- Top of a robot's pedestal. It carries the robot's base and ties the four legs together.
- Datum: the robot's vertical axis, at the face the base stands on.
- Robot base: foot 670 × 600 mm, with M20 screws at (±235, ±268) and (±300, ±208). The screws reach 24 mm below the face. Two 12 mm locating pins stand at (±305, 160).
- Legs: 150 mm square steel tubes, centred at (±415, ±415), joined from below.
- Load: tilting moment about 11 kN m at rest. Allow 22 kN m in hard braking (estimate).
- The base must not rock or be strained when it is bolted down.
- Indoors, dusty, some splashes. 200 a year.

The base needs a flat seat, and welding pulls plate out of flat. The plate is S235, which welds readily to the legs, and it is 1,020 mm square. That leaves a 20 mm ledge outside the legs for the fillets.

The blank is plasma-cut from 30 mm plate. A seat of 686 × 616 mm is skimmed 2 mm deep, 8 mm larger than the foot all round, so only that area needs milling. It is machined after the legs are welded on, with the pedestal standing unstrained on the mill, and the screw and pin holes are made in the same setting. Bolting a finished plate down for the welding would not keep the seat flat: the weld stresses stay in it, and it springs when it is let go.

28 mm remains under the seat, so the screws engage 24 mm, or 1.2 diameters. The robot turns, so the moment can point any way. Over the eight screws, x² sums to 0.581 m² and y² to 0.460 m². The worst screw, at (235, 268), sees 22 × √((0.235 / 0.581)² + (0.268 / 0.460)²) = 15.6 kN, which is small for M20.

The two pin holes are reamed 12 mm deep. Four M16 threads go through near the corners.

The part in CadQuery (millimetres):

```python
"""Top plate."""

import cadquery as cq


def grid(us, vs):
    return [(u, v) for u in us for v in vs]


TOP_W = 1020
TOP_T = 30
SKIM = 2  # a seat milled into a welded plate
BASE_X = 335
BASE_Y = 300
BASE_BOLTS = grid((-235, 235), (-268, 268)) + grid((-300, 300), (-208, 208))
BASE_DOWELS = grid((-305, 305), (160,))

plate = (
    cq.Workplane("XY", origin=(0, 0, SKIM - TOP_T))
    .rect(TOP_W, TOP_W)
    .extrude(TOP_T)
    .edges("|Z")
    .fillet(6)
)
seat = (
    cq.Workplane("XY")
    .rect(2 * (BASE_X + 8), 2 * (BASE_Y + 8))
    .extrude(SKIM)
    .edges("|Z")
    .fillet(10)
)

result = (
    plate.cut(seat)
    # M20 threads and pin holes in the seat
    .copyWorkplane(cq.Workplane("XY"))
    .pushPoints(BASE_BOLTS)
    .hole(20)
    .pushPoints(BASE_DOWELS)
    .hole(12, 12)
    # M16 threads in the corners
    .copyWorkplane(cq.Workplane("XY", origin=(0, 0, SKIM)))
    .pushPoints(grid((-455, 455), (-455, 455)))
    .hole(16)
)
```
